A fruit gripper's two fingers pivot between a pair of these pieces, which stand 62 mm apart on the edges of a 10 mm thick seat; 20 are needed a year. Measured from the seat's rear face, with y from the centre line, M4 screws enter the seat's edge at 5 mm, y = ±13, and the fingers' M5 pivot screws pass at 89 mm, y = ±21. On the centre line, M3 threads at 57 and 71 mm hold a camera on one piece and a fruit sensor on the other, and the fruit, 221 mm out, may pull 40 N sideways, shared by both.

All holes run square through one flat piece, so I laser-cut it from 4.76 mm 6061-T6 and drill the small holes. The outline is symmetrical about its centre line and both copies carry the same M3 pair, so one part serves either side, with camera or sensor.

It is 99 mm long. The root is 40 mm wide for the seat's two screws. The outer end is 58 mm wide, which leaves 8 mm from each pivot's centre to the edge.

Between them the plate narrows to 18 mm. There each piece carries 20 N × 0.19 m = 3.8 N·m in its own plane, on 257 mm³: 15 MPa. More width would only add weight at the arm's tip.

The pivot holes are 5.2 mm, close to the M5 screws, so that the fingers don't wander. The M3 threads have nine turns in the plate.

CAD program (FreeCAD, mm):

```python
"""Cheek. The seat's rear face is at x = 389, and z = 0 lies against the seat's edge."""

import FreeCAD as App
import Part
from FreeCAD import Vector

UP = Vector(0, 0, 1)


def grid(xs, ys, z):
    return [Vector(x, y, z) for x in xs for y in ys]


def pair(size):
    return (-size, size)


CLEAR = {3: 3.4, 4: 4.5, 5: 5.5, 6: 6.6, 8: 9, 10: 11}
TOOL_FACE = 389
SEAT_T = 10
CHEEK_T = 4.76
CHEEK_END = 488
CHEEK_SCREWS = grid([TOOL_FACE + SEAT_T / 2], pair(13), CHEEK_T)
CHEEK_HOLES = grid((446, 460), [0], CHEEK_T)
FINGER_X = 478
FINGER_Z = 21


def bore(shape, spots, d, depth):
    return shape.cut([Part.makeCylinder(d / 2, depth, p, -UP) for p in spots])


def round_corners(shape, radius):
    # every upright edge but the two at the seat's rear face
    edges = [
        e for e in shape.Edges
        if e.BoundBox.ZLength > CHEEK_T / 2 and e.CenterOfMass.x > TOOL_FACE + 1
    ]
    return shape.makeFillet(radius, edges)


FINGER_PIVOTS = grid([FINGER_X], pair(FINGER_Z), CHEEK_T)

side = [(TOOL_FACE, 20), (TOOL_FACE + 14, 20), (TOOL_FACE + 30, 9), (FINGER_X - 20, 9), (FINGER_X - 8, FINGER_Z + 8), (CHEEK_END, FINGER_Z + 8)]
points = [Vector(x, y, 0) for x, y in side] + [Vector(x, -y, 0) for x, y in side[::-1]]
outline = Part.Face(Part.makePolygon(points + points[:1]))
cheek = outline.extrude(UP * CHEEK_T)
cheek = round_corners(cheek, 6)
cheek = bore(cheek, CHEEK_SCREWS, CLEAR[4], CHEEK_T)
cheek = bore(cheek, CHEEK_HOLES, 3, CHEEK_T)
cheek = bore(cheek, FINGER_PIVOTS, 5.2, CHEEK_T)

result = cheek
Part.show(result)
```
